Outer half of the fold hinge on a drone's arm, 600 a year. Datum: the arm's axis, x = 0 at the joint face, x outwards.

The inner half has two prongs 17.2 mm apart. Their tips, at x = 0, bear more than 12 mm above and below the axis, within a 15 mm radius. Between them, in a slot 11 mm deep, a lug 12 mm high holds an upright 4 mm pin at x = -4.5, y = 11.5. The lug has flats at x = 0 and y = 16, and its corners at x = 0 are rounded to 3 mm. The arm folds 125 degrees towards +y and must stop there.

The arm tube, 30 x 27 mm, starts at x = 9, with upright 2.5 mm holes at x = 30. A sleeve, 34.4 mm at its narrowest thread, passes over the fitting and pulls it inwards by a 45 degree cone, 34.2 mm across at x = 7. A 12 mm bundle of leads runs through.

Loads at x = 282: 49 N upwards locked, 100 N by hand unlocked.

Unlocked, a hand at the motor puts nearly 29 N m on a 4 mm pin and two thin ears, so I choose 7075-T6. The part is turned first, and then its tongue is milled.

The tongue is 17 mm high, 0.1 mm clear of each prong. A 12.1 mm gap for the lug leaves two ears 2.45 mm thick. Their holes are reamed to 4.03 mm so that they turn on the pin. Lead-ins of 0.4 mm guide the tongue home.

Locked, the shoulder at x = 0 meets the prongs' tips and the sleeve pulls on a flange with a 45 degree cone, so the pin carries little. Folded, a slanted face between the ears lies on the lug's flat and stops the arm at 125 degrees.

The lead window is 18 x 14 mm, set 3 mm away from the pin's side. The spigot, 26.7 mm outside and 23 mm inside, leaves 0.15 mm for the bond. At the tube's end it carries 49 x 0.273 = 13.4 N m, or 16 MPa, when locked. The hand's 100 N makes that 27.3 N m, or 32.5 MPa, still little for 7075-T6.

CAD program (build123d, mm):

```python
"""Outer fitting."""

import math
from build123d import *

FOLD = 125  # the outer fitting's slanted face then lies on the lug's flat, and the motor mount at the arm's end just short of the drone's next arm
OUTER_START = 9
SPIGOT_D, SPIGOT_L, SPIGOT_BORE = 26.7, 30, 23  # 0.15 of bond line
RIVET_HOLE = 2.5
RIVET_SET = 21
NOSE_D = 30
FLANGE_D, FLANGE_START, FLANGE_LAND = 34.2, 6, 1  # a 45 degree cone falls from its land to the tube
TONGUE_H = 17
TONGUE_L = 10.5
TONGUE_LEAD = 0.4
WINDOW_W, WINDOW_H, WINDOW_Y, WINDOW_R, WINDOW_DEPTH = 18, 14, -3, 3.5, 7  # cable way
PIN_X = -4.5
PIN_Y = 11.5
PIN_RUN = 4.03
PIN_MOUTH, PIN_MOUTH_ANGLE = 4.6, 118  # lead-in of the upper ear's hole
KNUCKLE, KNUCKLE_R = 4.5, 3  # from the pin to the knuckles' flats; their corners
GAP_FLOOR = PIN_X + KNUCKLE + 1
FLAT_Y = PIN_Y + KNUCKLE
LUG_GAP = 12.1
EAR = [(FLAT_Y, 5.5), (14.7, TONGUE_H / 2)]  # an ear's corners, which the sleeve's thread passes
MIN, MID, MAX = Align.MIN, Align.CENTER, Align.MAX


def polar(r, angle):
    return r * math.cos(math.radians(angle)), r * math.sin(math.radians(angle))


def rounded(corners):
    """A face from corners (x, y) or (x, y, radius)."""
    with BuildSketch() as outline:
        with BuildLine():
            Polyline(*[c[:2] for c in corners], close=True)
        make_face()
        for x, y, radius in [c for c in corners if len(c) > 2]:
            fillet(outline.vertices().sort_by_distance((x, y, 0))[0], radius)
    return outline.sketch


def turned(profile, axis=Axis.X):
    """A body of revolution from (place along the axis, diameter)."""
    points = [(s, d / 2) if axis == Axis.X else (d / 2, s) for s, d in profile]
    with BuildPart() as body:
        with BuildSketch(Plane.XY if axis == Axis.X else Plane.XZ):
            with BuildLine():
                Polyline(*points, close=True)
            make_face()
        revolve(axis=axis)
    return body.part


def rod(d, start, end):
    """A cylinder between two points, to bore with."""
    way = Vector(end) - Vector(start)
    return Solid.make_cylinder(d / 2, way.length, Plane(start, z_dir=way))


def side(y=0):
    """The plane of x and z at y, looking along -y."""
    return Plane.XZ.offset(-y)


def window():
    with BuildSketch() as way:
        with Locations((WINDOW_Y, 0)):
            RectangleRounded(WINDOW_W, WINDOW_H, WINDOW_R)
    return way.sketch


def cheek(corners):
    """Across the arm: the round nose, drawn out on the pin's side through corners (y, z) and their mirror images."""
    y, z = corners[-1]
    half = [*corners, polar(NOSE_D / 2, math.degrees(math.atan2(z, y) + math.acos(NOSE_D / 2 / math.hypot(y, z))))]
    points = [*[(y, -z) for y, z in half[::-1]], *half]
    with BuildSketch() as section:
        with BuildLine():
            Polyline(*points)
            ThreePointArc(points[-1], (-NOSE_D / 2, 0), points[0])
        make_face()
    return section.sketch


OUTER_TAIL = OUTER_START + SPIGOT_L
OUTER_BORE_END = WINDOW_DEPTH - 1
CONE_START = FLANGE_START + FLANGE_LAND
CONE_END_D = FLANGE_D - 2 * (OUTER_START - CONE_START)


def tongue_corner():
    """Seen from above: what is cut from the ears' corner so that it swings round the pin."""
    tip = -TONGUE_L
    return rounded([(tip - 1, 0), (tip, 0), (tip, FLAT_Y, KNUCKLE_R), (0, FLAT_Y), (0, NOSE_D), (tip - 1, NOSE_D)])


def fold_stop():
    """Seen from above: what is cut between the ears to leave the face that lies on the lug's flat when folded."""
    with BuildSketch() as wedge:
        with Locations(Pos(PIN_X, PIN_Y) * Rot(0, 0, -FOLD) * Pos(0, KNUCKLE)):
            Rectangle(FLAT_Y, KNUCKLE, align=(MAX, MAX))
    return wedge.sketch


tip, lead = -TONGUE_L, TONGUE_LEAD
with BuildPart() as fitting:
    add(turned([(FLANGE_START, 0), (FLANGE_START, FLANGE_D), (CONE_START, FLANGE_D), (OUTER_START, CONE_END_D), (OUTER_START, SPIGOT_D),
                (OUTER_TAIL - 0.5, SPIGOT_D), (OUTER_TAIL, SPIGOT_D - 1), (OUTER_TAIL, 0)]))
    extrude(Plane.YZ.offset(FLANGE_START) * cheek(EAR), amount=FLANGE_START + TONGUE_L, dir=(-1, 0, 0))
    add(rod(SPIGOT_BORE, (OUTER_BORE_END, 0, 0), (OUTER_TAIL, 0, 0)), mode=Mode.SUBTRACT)
    with BuildSketch(Plane.YZ):  # the tongue's flats
        Rectangle(2 * NOSE_D, 2 * NOSE_D)
        Rectangle(2 * NOSE_D, TONGUE_H, mode=Mode.SUBTRACT)
    extrude(amount=-TONGUE_L, mode=Mode.SUBTRACT)
    with BuildSketch(Plane.YZ.offset(GAP_FLOOR)):  # the gap between its ears
        Rectangle(NOSE_D, LUG_GAP, align=(MIN, MID))
    extrude(amount=-GAP_FLOOR - TONGUE_L, mode=Mode.SUBTRACT)
    extrude(fold_stop(), amount=LUG_GAP / 2, both=True, mode=Mode.SUBTRACT)
    for way in (1, -1):  # lead-ins, between the prongs and onto the lug
        flat, ear = way * TONGUE_H / 2, way * LUG_GAP / 2
        extrude(side() * rounded([(tip, flat), (tip + lead, flat), (tip, flat - way * lead)]), amount=NOSE_D, both=True, mode=Mode.SUBTRACT)
        extrude(side() * rounded([(tip, ear), (tip + lead, ear), (tip, ear + way * lead)]), amount=NOSE_D, dir=(0, 1, 0), mode=Mode.SUBTRACT)
    extrude(tongue_corner(), amount=NOSE_D, both=True, mode=Mode.SUBTRACT)
    extrude(Plane.YZ.offset(WINDOW_DEPTH) * window(), amount=-TONGUE_L - WINDOW_DEPTH, mode=Mode.SUBTRACT)
    with Locations((PIN_X, PIN_Y, TONGUE_H / 2)):
        CounterSinkHole(PIN_RUN / 2, PIN_MOUTH / 2, TONGUE_H, PIN_MOUTH_ANGLE)
    with Locations((OUTER_START + RIVET_SET, 0)):
        Hole(RIVET_HOLE / 2)

result = fitting.part
```
